A hard, thin heel cup sits in the wearer's shoe and needs something soft between it and the heel. The cup's inside lies 1.05 mm above the frame's floor and has a corner radius of about 24 mm. Measured along that floor from the point under the ankle, its front edge is 18 mm back. Its rim rises to about 27 mm at the rear, some 70 mm back. Along the sides it bows up on the way: it is 11 mm high at 24 mm back and 21 mm high at 38 mm back. Ahead of the cup the frame's floor has a window, 22 mm wide, that ends 13 mm back.

The foot presses and rubs here in every stride, in a sock, with sweat. Frame and cup use 2 mm of the 5 mm by which the heel may be lifted. Make it so that neither edge of the cup can be felt. We need 20 a year.

Felt takes up sweat and follows a rounded heel once it is steamed, so a flat piece is stretched over a last of the wearer's heel and trimmed. No mould has to close on it.

It is 2 mm thick, which makes the whole lift about 4 mm and leaves 1 mm in hand. The outside is the cup's inside, so it can be glued to the cup wherever the two overlap. The front 20 mm lies ahead of the cup, 1 mm above the frame's floor; it is pressed down and glued there on both sides of the window.

The pad is larger than the cup at the front, at the back and along the sides. It begins about under the ankle, well ahead of the cup's front edge, and stands about 33 mm high at the back, some 6 mm above the rim. It is cut along one line that slants up from front to back and bows up along the sides. At the front this skives the felt to nothing over about 4.5 mm, so there is no step under the arch.

A straight cut from the pad's front to its top at the back would be too low along the sides. From about 26 to 54 mm back it would leave the cup's rim bare, by up to 2.4 mm, to be felt. Bowed up, the cut runs at least 3 mm above the rim there. At 38 mm back it is 25 mm above the floor, where a straight one would be at 18.6 mm.

The part in CadQuery (millimetres):

```python
"""Heel pad.

The origin is on the ankle axis, 85 mm above the frame's floor; +x is rearward, +z up. The floor falls by 3 degrees toward the heel.
"""

import math
import cadquery as cq

GLUE_GAP = 0.15
FLOOR_Z = -85
SOLE_PITCH = 3
HEEL_X, HEEL_HALF, BILGE_R, SOLE_TAPER, WALL_LEAN = 36, 31.5, 25, 3.5, 9  # the frame's trough, 72 wide outside at the heel, for a large trainer
CUP_WALL = 0.9
FELT, HEEL_PAD_EDGE = 2, [(-4.5, 0), (5, 4.2), (38, 25), (75, 33)]  # a felt pad lines it, skived toward the arch and bowed up over the cup's rim
LEAF_T = 4
LEAF_IN = 44
WALL_Y = LEAF_IN + LEAF_T

SOLE = cq.Plane(cq.Location((0, 0, 0), (0, 1, 0), SOLE_PITCH) * cq.Location((0, 0, FLOOR_Z)))  # the top of the floor


def heel_last(inside):
    """The heel as the trough holds it, rounded off behind, and so much smaller all round."""
    long, half = 2 * HEEL_X, HEEL_HALF - inside * math.tan(math.radians(45 - WALL_LEAN / 2))
    s, c = math.sin(math.radians(SOLE_TAPER)), math.cos(math.radians(SOLE_TAPER))
    front_x, front_half = HEEL_X - long, half + long * s
    return (
        cq.Workplane(SOLE)
        .workplane(offset=inside)
        .moveTo(HEEL_X + half * s, -half * c)
        .threePointArc((HEEL_X + half, 0), (HEEL_X + half * s, half * c))
        .lineTo(front_x + front_half * s, front_half * c)
        .threePointArc((front_x - front_half, 0), (front_x + front_half * s, -front_half * c))
        .close()
        .extrude(2 * BILGE_R, taper=-WALL_LEAN)
        .faces("<Z")
        .edges()
        .fillet(BILGE_R - inside)
    )


def heel_shell(inside, wall, edge):
    """A skin over the heel, cut off along an edge that rises from the floor to the back."""
    (front, _), (rear, _) = edge[0], edge[-1]
    side = (
        cq.Workplane(cq.Plane(SOLE.origin, SOLE.xDir, (0, -1, 0)))
        .moveTo(*edge[0])
        .spline(edge[1:], includeCurrent=True)
        .lineTo(rear, -1)
        .lineTo(front, -1)
        .close()
        .extrude(WALL_Y, both=True)
    )
    return heel_last(inside).cut(heel_last(inside + wall)).intersect(side)


def make_heel_pad():
    return heel_shell(GLUE_GAP + CUP_WALL, FELT, HEEL_PAD_EDGE)


result = make_heel_pad()
```
